Needed: an airtight link between a fixed elbow and a replaceable disc filter in the nose of a pipette controller, 20,000 a year. All depths are in mm below the nose's pivot.
- Pocket: 13 diameter, from the elbow's flat face at depth 6.5 to depth 12.2; below that the space opens to over 23 across.
- Elbow's spigot: 4.3 diameter at depth 6.5, tapering to 4.0 at its tip, depth 10.
- Filter's spigot: tip at depth 11.5, 4.0 across, growing to 4.3 at the filter's shoulder, depth 17.5. The shoulder is 7 across.
- The user pushes the filter in from below without seeing it, and pulls it out again; the link must stay behind.
- Up to 30 kPa either way.
- It can be taken out for the autoclave, 121 °C for 20 minutes.

Silicone takes the autoclave and seals on both plastic spigots with little force. The part is a plain sleeve, 11 mm long, from the elbow's face to the filter's shoulder.

One bore of 3.4 mm serves both spigots, which are 4.0 to 4.3 mm, so the rubber is stretched by 0.3 mm or more all round each. The outside is 13.5 mm in the 13 mm pocket, and that grip keeps the sleeve in place when a filter is pulled. Its top edge is tapered to start into the pocket. The last 5.3 mm stand below the pocket, which leaves an edge to work it out by for cleaning.

The filter goes in blind, so the lower mouth flares to 4.6 mm. I mould it in liquid silicone with a core pin, parted at the lower face, which keeps flash out of the sealing bore.

The model, in FreeCAD:

```python
"""Filter seal."""

import FreeCAD as App
import Part
from FreeCAD import Vector

CUP = 13
SEAL_TOP, SEAL_END = 6.5, 17.5
outline = [(1.7, -SEAL_TOP), (CUP / 2 - 0.3, -SEAL_TOP), (CUP / 2 + 0.25, -SEAL_TOP - 1), (CUP / 2 + 0.25, -SEAL_END), (2.3, -SEAL_END), (1.7, 0.8 - SEAL_END)]

points = [Vector(r, 0, z) for r, z in outline]
profile = Part.Face(Part.makePolygon(points + [points[0]]))
body = profile.revolve(Vector(0, 0, 0), Vector(0, 0, 1), 360)

result = body
Part.show(result)
```
